- Drives the screw of one digit in an artificial hand, from a small gear motor.
- Motor shaft: 2 mm, flatted to 1.8 mm over its last 3.9 mm.
- Mating wheel: brass, module 0.4, 35 teeth, 20 degrees, 3 mm wide, at a centre distance of 10.6 mm.
- Torque: up to 55 mN m, in both directions. Speed: up to 4,250 rpm unloaded.
- It runs greased under a cover. It can't be reached without taking the hand apart, so it must not work loose.
- 1,250 a year.

The centre distance leaves 2 x 10.6 / 0.4 - 35 = 18 teeth, just enough to avoid undercut. At a pitch radius of 3.6 mm, 55 mN m put 15 N on a tooth. Over 3 mm of face that bends it by about 41 MPa (Lewis factor 0.31), so free-cutting stainless 303 will do without hardening, and it runs well on brass.

I turn the blank and hob the teeth, 0.04 mm thinner than nominal so that the pair never binds. A set screw would find only 2 mm of metal between bore and tooth root. So the bore is D-shaped and takes the torque on the shaft's flat. It has 0.04 mm of play for retaining compound, which stops the gear from creeping and from rattling when the motor reverses. A lead-in at each end lets the fitter put it on either way round.

CAD program (build123d, mm):

```python
"""Pinion."""

import math
from build123d import *

LEAD_IN = 0.3
GEAR_MODULE = 0.4
PINION_TEETH = 18
GEAR_FACE = 3
BACKLASH = 0.04
BOND = 0.04
MOTOR_SHAFT = 2
MOTOR_FLAT = 0.8
FOOTED = (Align.CENTER, Align.CENTER, Align.MIN)
PZ = (0, 0, 1)
NZ = (0, 0, -1)


def polar(radius, degrees):
    return radius * math.cos(math.radians(degrees)), radius * math.sin(math.radians(degrees))


def toward(point, way):
    """The place at a point whose Z looks that way."""
    return Plane(Vector(point), z_dir=Vector(way)).location


def involute(module, teeth):
    """A spur gear's outline, 20 degrees, with a tooth on +X."""
    pitch = module * teeth / 2
    base, tip, root = pitch * math.cos(math.radians(20)), pitch + module, pitch - 1.25 * module
    roll = lambda r: math.tan(math.acos(base / r)) - math.acos(base / r)
    half = lambda r: math.degrees((math.pi * module - 2 * BACKLASH) / (4 * pitch) + roll(pitch) - roll(max(r, base)))
    radii, step, edges = [root, pitch - 0.2 * module, tip], 360 / teeth, []
    for k in range(teeth):
        rising, falling = ([polar(r, k * step + side * half(r)) for r in radii] for side in (-1, 1))
        edges += [Edge.make_three_point_arc(*rising), Edge.make_line(rising[-1], falling[-1]), Edge.make_three_point_arc(*falling[::-1]),
                  Edge.make_line(falling[0], polar(root, (k + 1) * step - half(root)))]
    return Face(Wire(edges))


def flatted_bore(bore, flat):
    with BuildSketch() as shape:
        Circle(bore / 2)
        with Locations((flat, 0)):
            Rectangle(bore, bore, align=(Align.MIN, Align.CENTER), mode=Mode.SUBTRACT)
    return shape.sketch


module = GEAR_MODULE
teeth = PINION_TEETH
face = GEAR_FACE
bore = MOTOR_SHAFT + BOND
flat = MOTOR_FLAT + BOND / 2
lead = LEAD_IN

with BuildPart() as gear:
    with BuildSketch():
        add(involute(module, teeth))
    extrude(amount=-face)
    with BuildSketch():
        add(flatted_bore(bore, flat))
    extrude(amount=-face, mode=Mode.SUBTRACT)
    if lead:
        with Locations(toward((0, 0, 0), NZ), toward((0, 0, -face), PZ)):
            Cone(bore / 2 + lead, flat / 2, bore / 2 + lead - flat / 2, align=FOOTED, mode=Mode.SUBTRACT)

result = gear.part
```
